A safety scanner looks out through a slot along a robot's side, 110 to 152 mm above the floor; this part forms the slot's floor and its dark back wall between drive wheel and end cover. From the robot's centre, with y running backward, the bumper's outer face is at x 470 and its top edge 108.5 mm high. The bumper's brackets offer M4 threads at x 450, y −170 and −305. The tyre reaches y −100, and the end cover's seam is at y −532. A castor swivels within 102 mm of x 364, y −445, its wheels up to 106 mm high. A wheel arm moves inside x 392, but at its pivot screw heads stand out to x 398, up to 118 mm high, and one to x 404, up to 93 mm high. No load but dust and the odd knock; 300 a year.

The part only has to close a gap and stay dark behind the scanner's beam, so 1.5 mm DC01 with a black coat is enough.

It lies on the bumper's top edge, and its upper face is then at 110 mm, level with the bottom of the slot. Next to the wheel it is 70 mm wide and starts 7 mm from the tyre. From y −332 on it narrows to a 20 mm strip, which passes 2.5 mm above the castor's wheels at their highest and runs on to the seam.

The back wall stands at x 400, 8 mm outside the wheel arm but only 2 mm outside the screw heads at its pivot. The one head that stands out further stays 15 mm below the shelf. It rises to 150 mm, just under the slot's top, and ends before the castor. Two 4.5 mm holes take the screws from above. The blank is laser-cut and has one bend.

The model, in FreeCAD:

```python
"""Mirrored shelf."""

import math

import FreeCAD as App
import Part
from FreeCAD import Vector

SEAM_Y = 532
GAP = 1.5
SLOT_LOW = 110
ARCH_R = 107
BAND_X = 470
BAND_T = 2
SHELF_T = 1.5
CLIP_HEAD = 18
CLIP_SIDE_Y = (170, 305)
LINER_X = 400
LINER_TOP = 150
CASTOR_AT = (364, 445)
CASTOR_WELL = 214
CLEAR = {3: 3.4, 4: 4.5, 5: 5.5, 6: 6.6, 8: 9, 10: 11}

BAND_TOP = SLOT_LOW - SHELF_T


def outline(path, radii):
    """A closed outline with rounded corners."""
    corners = []
    for i, (corner, radius) in enumerate(zip(path, radii)):
        before, after = path[i - 1], path[(i + 1) % len(path)]
        come, go = (corner - before).normalize(), (after - corner).normalize()
        half = come.getAngle(go) / 2
        back = radius * math.tan(half)
        middle = corner + (go - come).normalize() * (radius / math.cos(half) - radius)
        corners.append((corner - come * back, middle, corner + go * back))
    edges = []
    for i, (radius, (first, middle, last)) in enumerate(zip(radii, corners)):
        edges.append(Part.LineSegment(corners[i - 1][2], first).toShape())
        if radius:
            edges.append(Part.Arc(first, middle, last).toShape())
    return Part.Face(Part.Wire(edges))


end = -1

near, far, well, past = ARCH_R + 4, SEAM_Y - GAP / 2, CASTOR_AT[1] - CASTOR_WELL / 2 - 6, BAND_X - 20
plan = [(BAND_X, ARCH_R), (BAND_X, far), (past, far), (past, well), (LINER_X + 8, well), (LINER_X + 8, ARCH_R)]
shelf = outline([Vector(x, end * y, BAND_TOP) for x, y in plan], [2, 0, 2, 4, 2, 2])
shelf = shelf.extrude(Vector(0, 0, SHELF_T))
for y in CLIP_SIDE_Y:
    spot = Vector(BAND_X - BAND_T - CLIP_HEAD, end * y, BAND_TOP - 1)
    shelf = shelf.cut(Part.makeCylinder(CLEAR[4] / 2, SHELF_T + 2, spot))

# The section of the bent lip against the liner
section = [
    (LINER_X, LINER_TOP),
    (LINER_X, BAND_TOP),
    (LINER_X + 10, BAND_TOP),
    (LINER_X + 10, BAND_TOP + SHELF_T),
    (LINER_X + SHELF_T, BAND_TOP + SHELF_T),
    (LINER_X + SHELF_T, LINER_TOP),
]
lip = outline([Vector(x, end * near, z) for x, z in section], [0, 2 * SHELF_T, 0, 0, SHELF_T, 0])
lip = lip.extrude(Vector(0, end * (well - 4 - near), 0))

result = shelf.fuse(lip).removeSplitter()
Part.show(result)
```
